Thin plates form a drone's battery tray, and at each corner a wall meets a panel at right angles. Something inside the corner must join them with one screw through each plate.

- Wall: 1.5 mm thick. Its M3 × 10 screw runs parallel to the panel, 5 mm from the panel's inner face.
- Panel: 2 mm thick. Its M3 × 10 screw runs parallel to the wall, 17 mm from the wall's inner face.
- Both screw axes lie in one plane, 5 mm inside the plates' side edge. Nothing may project beyond that edge.
- From the wall inward there is 35 mm of room.
- Load: below 100 N in a hard landing.
- Outdoors. Eight in each tray, 1,600 a year.

The wall's screw lies 5 mm from the panel's face, and both screws lie 5 mm from the side edge, so 10 mm square bar puts each thread in the middle without milling. The block is sawn from 6061-T6 to 22 mm, drilled and tapped in a jig, tumbled and anodised. That is the least work for 1,600 a year.

The wall's screw enters the end. It reaches 8.5 mm, so the thread is 10 mm deep in a 12 mm hole. The panel's thread crosses the bar 17 mm from that end and goes right through; its screw reaches 8 mm of the 10. Between the end hole and the cross thread 3.5 mm of metal remains, so the screws can't meet.

The 22 mm length leaves 3.5 mm beyond the cross thread. At under 100 N, M3 threads in aluminium are barely loaded.

The model, in CadQuery:

```python
"""Corner block. Square bar; the wall's screw goes into its end at z = 0, the panel's across it."""

import cadquery as cq

CORE = {3: 2.5, 4: 3.3, 5: 4.2}  # tap drills
BLOCK_W, BLOCK_L, BLOCK_SCREW, BLOCK_TAP = 10, 22, 17, 9

block = (
    cq.Workplane("XY")
    .box(BLOCK_W, BLOCK_W, BLOCK_L, centered=(True, True, False))
    .faces("<Z")
    .workplane()
    .hole(3, BLOCK_TAP + 1)
    .faces("<Z")
    .workplane()
    .hole(CORE[3], BLOCK_TAP + 3)
    .cut(
        cq.Workplane("XZ", origin=(0, 0, BLOCK_SCREW))
        .circle(3 / 2)
        .extrude(BLOCK_W / 2, both=True)
    )
)

result = block
```
